This part joins a mower's cutting blade to its motor. Heights are measured up from the lower end of the motor's shaft, which points down.

- Shaft: 8 mm in diameter, with a flat 3 mm from the axis up to 19 mm. Its end is tapped M4 and takes a screw with a 12 mm washer.
- Blade: 1.5 mm thick, 25 mm wide, with its upper face at 1.8 mm. It has a 14.2 mm centre hole and two 5.5 mm holes, 28 mm apart, for M5 x 8 screws.
- The motor's fixed nose ends at 22 mm.
- A fixed plate at 17.8 to 19.3 mm has a 52 mm opening round the shaft.
- 4,000 rpm; torque 0.06 N m, peak 0.15 N m, with knocks from twigs.
- Blades are changed without disturbing the holder.
- Wet grass; 20,000 a year.

At 4,000 rpm the bore, the blade's seat and its centring must share one axis. Turning from 6061-T6 bar gives that, keeps the spinning mass low and resists wet grass.

A flange 38 mm across backs the blade. It is 7 mm thick, so the M5 screws have 6.5 mm of thread behind the blade.

Below the flange a 14 mm spigot centres the blade. It is 1.8 mm long and the blade only 1.5 mm thick, so the shaft's washer holds up the holder and doesn't touch the blade. The 12 mm washer also passes through the blade's hole. Two screws therefore free the blade, and the holder stays where it is.

Above the flange an 18 mm hub ends 3.2 mm short of the motor's nose. An M5 set screw in it bears on the shaft's flat and carries the torque: at the edge of its 3.5 mm tip, 0.15 N m is only 150/1.75 = 86 N.

The model, in CadQuery:

```python
"""Blade holder. z = 0 is the face that the blade is screwed to."""

import cadquery as cq

SHAFT_D = 8
HOLDER_FLANGE, HOLDER_HUB, HOLDER_SPIGOT, HOLDER_SET_Z, BLADE_SCREW_R = (38, 7), (18, 17), (14, 1.8), 12, 14


def turned(profile, arc=360):
    """A profile of (radius, z) revolved about z."""
    return cq.Workplane("XZ").polyline(profile).close().revolve(arc, (0, 0, 0), (0, 1, 0))


def holder_profile():
    (flange, thick), (hub, height), (spigot, depth) = HOLDER_FLANGE, HOLDER_HUB, HOLDER_SPIGOT
    return [(spigot / 2 - 0.4, -depth), (spigot / 2, 0.4 - depth), (spigot / 2, 0), (flange / 2 - 0.5, 0), (flange / 2, 0.5), (flange / 2, thick - 0.5), (flange / 2 - 0.5, thick),
            (hub / 2, thick), (hub / 2, height - 0.5), (hub / 2 - 0.5, height)]


r, low, top = SHAFT_D / 2, -HOLDER_SPIGOT[1], HOLDER_HUB[1]
holder = turned([(r, low), *holder_profile(), (r + 0.5, top), (r, top - 0.5)])

blade_screws = (
    cq.Workplane("XY")
    .pushPoints([(-BLADE_SCREW_R, 0), (BLADE_SCREW_R, 0)])
    .circle(5 / 2)  # M5
    .extrude(HOLDER_FLANGE[1] + 1)
)
# from the bore out through the +y side of the hub
set_screw = (
    cq.Workplane("XZ", origin=(0, 0, HOLDER_SET_Z))
    .circle(5 / 2)  # M5
    .extrude(-(HOLDER_HUB[0] / 2 + 1))
)

result = holder.cut(blade_screws).cut(set_screw)
```
